Three AA cells lie in a bay in a toy robot's back. This part closes it. Datum: centre of the recess at the outer surface; x across, z up, depth inward.
- Recess: 62 wide, 64 high, 1.6 mm deep, corners R2.
- Under its lower edge the robot's wall is 1.6 mm thick. Openings 9.6 mm wide at x = -19, 0 and 19 lead behind that wall, where there is room.
- Cells: up to 14.5 mm diameter, 23 g each, axes 12.4 mm deep at z = -19.5, -3.5 and 12.5. Bay mouth 57.2 x 47 mm, centred at z = -3.5.
- M3 insert at x = 0, z = 26.2, mouth 9 mm deep, under a 9.2 mm pocket 3.9 mm deep. A 6.3 mm well leads from the pocket's floor to the insert.
- Screw: M3 x 10, head 5.6 x 2.4, waist 2.2 x 6.5 carrying a 6 x 0.5 mm washer. It must leave the insert yet stay with this part.
- Holds the cells in a 0.9 m fall.
- 200,000 a year.

The part must hold along its whole lower edge with a single screw at the top. I mould it in ABS, as a 1.6 mm plate with 0.2 mm of gap all round.

Three toes, 9 mm wide, reach 5 mm behind the robot's wall with 0.25 mm of play, so the plate tilts in and cannot lift there. In a fall the cells push outward. Five upright ribs and two level ones stand 3.3 mm deep, ending about 0.25 mm over the largest cell: they stop the cells early and keep the plate flat.

The screw's head sinks into a cup 2.5 mm deep with a 1.4 mm floor, which lands on the pocket's floor at 3.9 mm. The 3.4 mm hole passes the thread but not the washer. From the insert's mouth the washer can rise 9 - 0.5 - 3.9 = 4.6 mm, and the thread is free after 3.5. Three half-round bars give the thumb a grip.

CAD program (FreeCAD, mm):

```python
"""Battery door. Its outer face is at y = 0, and y points out of the robot, so depth runs to -y.
The constants in _Y and _Z are places in the robot, where the door's origin lies at y = 45, z = 50.5."""

import math
import FreeCAD as App
import Part
from FreeCAD import Vector

WALL = 1.6
DRAFT = math.tan(math.radians(1))  # draft of flat faces
RIB_DRAFT = math.tan(math.radians(0.6))  # draft of ribs, bosses and bores
RIB = 1.2
PACK_Y = 45
CELL_Y, CELL_PITCH, BAY_Z = 32.6, 16, 47
BAY = (57.2, 47)
DOOR, DOOR_Z = (62, 64), 50.5
DOOR_TOES, DOOR_TOE, DOOR_TOE_GAP = (-19, 0, 19), (9, 5, 1.6), 0.25  # x; width, reach behind the robot's wall, thickness
DOOR_RIBS, DOOR_RIB_Y = (-20, -10, 0, 10, 20), CELL_Y + 7.5  # x, and their edges over the cells
DOOR_SCREW, DOOR_SCREW_Z, DOOR_HEAD = (3, 10), 76.7, (5.6, 2.4)  # a captive screw with an ISO 7045 head, sunk in a cup of the door, into a brass insert
DOOR_CUP_D, DOOR_CUP_DEPTH, DOOR_CUP_FLOOR = 8.6, 2.5, 1.4


def oblong(width, height, y, x=0, z=0, corner=0, inset=0):
    """A rectangular wire across y, centred on x and z, moved inward by inset."""
    u, v = width / 2 - inset, height / 2 - inset
    signs = [(1, -1), (1, 1), (-1, 1), (-1, -1)]
    if not corner:
        points = [Vector(x + a * u, y, z + b * v) for a, b in signs]
        return Part.makePolygon(points + points[:1])
    radius = corner - inset
    bends = []
    for k, (a, b) in enumerate(signs):
        centre = Vector(x + a * (u - radius), y, z + b * (v - radius))
        angles = [math.radians(90 * (k - 1) + turn) for turn in (0, 45, 90)]
        bends.append([centre + Vector(radius * math.cos(t), 0, radius * math.sin(t)) for t in angles])
    edges = []
    for bend, following in zip(bends, bends[1:] + bends[:1]):
        edges.append(Part.Arc(*bend).toShape())
        edges.append(Part.LineSegment(bend[2], following[0]).toShape())
    return Part.Wire(edges)


def prism(width, height, start, end, slope=DRAFT, x=0, z=0, corner=0, inset=0):
    """An oblong drawn along y from start to end, narrowing by slope."""
    wires = [oblong(width, height, start, x, z, corner, inset),
             oblong(width, height, end, x, z, corner, inset + slope * abs(end - start))]
    return Part.makeLoft(wires, True, True)


def cell_z(row):
    return BAY_Z + row * CELL_PITCH


low, inside, cup_z = -DOOR[1] / 2, -WALL, DOOR_SCREW_Z - DOOR_Z
hook, head, floor = inside - DOOR_TOE_GAP, DOOR_HEAD[0] / 2 + 0.25, DOOR_CUP_DEPTH + DOOR_CUP_FLOOR
width, reach, thick = DOOR_TOE
inward = Vector(0, -1, 0)

door = prism(*DOOR, inside, 0, DRAFT, corner=2, inset=0.2)

# toes that hook behind the robot's wall
profile = [(inside, low + 2.5), (hook - thick, low + 2.3), (hook - thick, low - reach), (hook - 0.4, low - reach), (hook, low - reach + 0.8), (hook, low + 0.2),
           (inside, low + 0.2)]
toes = []
for x in DOOR_TOES:
    points = [Vector(x - width / 2, y, z) for y, z in profile]
    toes.append(Part.Face(Part.makePolygon(points + points[:1])).extrude(Vector(width, 0, 0)))

# from toes to screw: they keep the cells down, and the door flat under them in a fall
rib_end = DOOR_RIB_Y - PACK_Y
ribs = [prism(RIB, BAY[1] - 1.4, inside, rib_end, RIB_DRAFT, x=x, z=BAY_Z - DOOR_Z) for x in DOOR_RIBS]
ribs += [prism(DOOR_RIBS[-1] - DOOR_RIBS[0], RIB, inside, rib_end, RIB_DRAFT, z=cell_z(row) - DOOR_Z) for row in (-0.5, 0.5)]

# thumb grip
grip = [Part.makeCylinder(0.5, 14, Vector(-7, 0, z), Vector(1, 0, 0)) for z in (10, 13, 16)]

cup = Part.makeCone(DOOR_CUP_D / 2, DOOR_CUP_D / 2 - 0.05, floor - WALL, Vector(0, inside, cup_z), inward)
door = door.multiFuse(toes + ribs + grip + [cup]).removeSplitter()

door = door.cut(Part.makeCone(head + 0.05, head, DOOR_CUP_DEPTH, Vector(0, 0, cup_z), inward))
door = door.cut(Part.makeCylinder((DOOR_SCREW[0] + 0.4) / 2, floor, Vector(0, 0, cup_z), inward))

result = door.removeSplitter()
Part.show(result)
```
